A toothed belt drive hangs 20 mm below a robot station's seat plate and must be closed off from below. Take the large pulley's axis as the origin, on the plate's underside. Two cross tubes, 100 mm deep, face each other at x = −240 and x = 100. The plate has a window for the drive, x −266 to 62 and y ±86, and another for a hand, x −194 to 34 and y 202 to 290. Through the second, a fitter reaches under the pulleys to slip on a new belt. M5 threads wait at x = −170 and 30, y = −104 and 306. It only keeps fingers and dirt out; 200 are made a year.

The cross tubes already close two sides, so the guard can be a simple channel with open ends. I make it 336 mm long, which leaves 2 mm to each tube. It is 2 mm DC01, laser cut and bent four times, then powder coated.

Inside, it spans y −88 to 290, enough to cover both windows in one tray. Its floor lies 91 mm below the plate. With the drive hanging down 20 mm, that leaves 71 mm for a hand and the belt to pass beneath the pulleys. The outside is 93 mm deep, so the cross tubes still protect it from below. Two lips, turned outward, carry 5.5 mm holes for the four screws.

CAD program (CadQuery, mm):

```python
"""Belt guard. z = 0 is the floor under the station; the seat plate's underside is at z = 147."""

import cadquery as cq

DECK_Z, DECK_T = 170, 3
MEMBER_W = 80
SEAT_FRONT, SEAT_REAR, SEAT_T = -320, 180, 20
SHEET_T = 2
BEND_R = 2
FRAME_Z = DECK_Z - DECK_T
FOLD = SHEET_T + BEND_R
CLEAR = {3: 3.4, 4: 4.5, 5: 5.5, 6: 6.6, 8: 9, 10: 11, 12: 13.5, 16: 17.5}

GUARD_FRONT, GUARD_REAR, GUARD_SIDES, GUARD_Z = SEAT_FRONT + MEMBER_W + 2, SEAT_REAR - MEMBER_W - 2, (-88, 290), 56  # the window for a hand opens into it
FLANGE = 27
TOP = FRAME_Z - SEAT_T
MID_X, MID_Y = (GUARD_FRONT + GUARD_REAR) / 2, sum(GUARD_SIDES) / 2
near, far = GUARD_SIDES


def at_bend(edge):
    """Not at the free end of a flange."""
    return near - FLANGE / 2 < edge.Center().y < far + FLANGE / 2


def inside_bend(edge):
    return GUARD_Z - SHEET_T / 2 < edge.Center().z < TOP - SHEET_T / 2


guard = (
    cq.Workplane("YZ", origin=(GUARD_FRONT, 0, 0))
    .polyline([
        (far + FLANGE, TOP),
        (far, TOP),
        (far, GUARD_Z),
        (near, GUARD_Z),
        (near, TOP),
        (near - FLANGE, TOP),
        (near - FLANGE, TOP - SHEET_T),
        (near - SHEET_T, TOP - SHEET_T),
        (near - SHEET_T, GUARD_Z - SHEET_T),
        (far + SHEET_T, GUARD_Z - SHEET_T),
        (far + SHEET_T, TOP - SHEET_T),
        (far + FLANGE, TOP - SHEET_T),
    ])
    .close()
    .extrude(GUARD_REAR - GUARD_FRONT)
)
guard = guard.edges("|X").filter(lambda e: at_bend(e) and inside_bend(e)).fillet(BEND_R)
guard = guard.edges("|X").filter(lambda e: at_bend(e) and not inside_bend(e)).fillet(FOLD)

screws = (
    cq.Workplane("XY", origin=(MID_X, MID_Y, TOP + 1))
    .rarray(200, far - near + 32, 2, 2)
    .circle(CLEAR[5] / 2)
    .extrude(-(SHEET_T + 2))
)
guard = guard.cut(screws)

result = guard
```
